This is the floor of a closed crop bin on a picking cart. A blower keeps the bin under suction, and the crop is raked out through the back. The datum is the middle of the floor's top face, with x forward.
- It carries 250 N of flower buds, spread out, and up to 2.5 kPa of suction, which pulls it upward.
- It rests on three slotted 20 mm beams (M5 sliding nuts) that run across the cart, centred at x = -242.8, 0 and 234 mm.
- The bin's walls are 1.2 mm sheet. Their inner faces are 505.6 mm apart lengthwise and 457.6 mm across. The joints must be sealed against air.
- The rear wall's opening is 370 mm wide and begins level with the floor. Nothing may stand up there.
- Damp crop, outdoor use.
- Ten are needed each year.

Suction matters more here than the crop. It lifts the floor with 0.505 x 0.457 x 2,500 = 577 N, against 250 N pressing down. Nine screws, three to a beam, share that at 64 N each on average: six M5, and three M4 along the middle.

I use 2 mm 5052 sheet, laser-cut and folded. Taken as a strip between screw rows 242.8 mm apart, it is bent to about 28 MPa by 2.5 kPa, which leaves room for the higher stress round the screws.

Both sides and the front are folded up to 16 mm, which makes a pan that sits inside the walls and gives the sealant a broad upright face. It measures 504.6 x 456.6 mm outside, for 0.5 mm of play all round: at 505.6 x 457.6 mm, exactly the room between the walls, nothing would be left for bending errors or sealant. One rivet hole in the middle of each side flange ties it to the wall. The back has no flange to stop a rake, and the three screws at y = 0 lie flush: a button head on its washer would stand 3.75 mm up and catch it, and the rearmost is in the opening, 9.5 mm from the floor's edge. These three holes are 5.5 mm like the others, with a 90° countersink 9 mm across, for M4 countersunk screws in M4 sliding nuts, which fit the same slots. It is 1.75 mm deep, so it doesn't cut through the 2 mm sheet. The screws are 6 mm long, as 8 mm ones would end only 0.1 mm above the slot's floor. The front flange is shorter than the pan is wide and the side flanges stop short of the front, which leaves the corners open for bending; sealant closes them.

The model, in FreeCAD:

```python
"""Deck."""

import FreeCAD as App
import Part
from FreeCAD import Vector

CLEAR = {3: 3.4, 4: 4.5, 5: 5.5, 6: 6.6, 8: 9}
SINK_M4 = 9  # countersink for ISO 10642
BAR = 20
FRAME_W = 460
BIN_X = -106
BIN_L = 508
BIN_W = FRAME_W
WALL = 1.2
DECK_T = 2
DECK_FLANGE = 16
DECK_RIVET_Z = 9
DECK_PLAY = 0.5  # on each side, for bending errors and sealant
DECK_BEAM_X = (BIN_X - BIN_L / 2 + WALL + BAR / 2, BIN_X, BIN_X + BIN_L / 2 - BAR)
DECK_SCREW_Y = (-200, 0, 200)
RIVET_HOLE = 4.1


def fold(inside, outside, thickness, way):
    """Bent sheet between two lines, with an inside radius of one thickness."""
    outline = inside + outside[::-1]
    sheet = Part.Face(Part.makePolygon(outline + outline[:1])).extrude(way)
    for corners, radius in ((inside[1:-1], thickness), (outside[1:-1], 2 * thickness)):
        middles = [p + way * 0.5 for p in corners]
        edges = [e for e in sheet.Edges if any((e.CenterOfMass - m).Length < 1e-4 for m in middles)]
        sheet = sheet.makeFillet(radius, edges)
    return sheet


def make_deck():
    """A pan with a smooth floor, open at the back; z = 0 is the floor."""
    length, width, t = BIN_L - 2 * (WALL + DECK_PLAY), BIN_W - 2 * (WALL + DECK_PLAY), DECK_T
    back, front, side = -length / 2, length / 2, width / 2

    pan = fold(
        [Vector(back, y, z) for y, z in ((t - side, DECK_FLANGE), (t - side, 0), (side - t, 0), (side - t, DECK_FLANGE))],
        [Vector(back, y, z) for y, z in ((-side, DECK_FLANGE), (-side, -t), (side, -t), (side, DECK_FLANGE))],
        t,
        Vector(length - 3 * t, 0, 0),
    )
    lip_y = 3 * t - side
    lip = fold(
        [Vector(0, lip_y, 0), Vector(front - t, lip_y, 0), Vector(front - t, lip_y, DECK_FLANGE)],
        [Vector(0, lip_y, -t), Vector(front, lip_y, -t), Vector(front, lip_y, DECK_FLANGE)],
        t,
        Vector(0, width - 6 * t, 0),
    )
    deck = pan.fuse(lip).removeSplitter()

    holes = [Part.makeCylinder(CLEAR[5] / 2, t, Vector(x - BIN_X, y, -t)) for x in DECK_BEAM_X for y in DECK_SCREW_Y]
    holes.append(Part.makeCylinder(RIVET_HOLE / 2, width, Vector(0, -side, DECK_RIVET_Z), Vector(0, 1, 0)))
    for hole in holes:
        deck = deck.cut(hole)

    sink = (SINK_M4 - CLEAR[5]) / 2
    for x in DECK_BEAM_X:  # flush M4 screws, where the rake passes
        deck = deck.cut(Part.makeCone(CLEAR[5] / 2, SINK_M4 / 2, sink, Vector(x - BIN_X, 0, -sink)))
    return deck.removeSplitter()


result = make_deck()
Part.show(result)
```
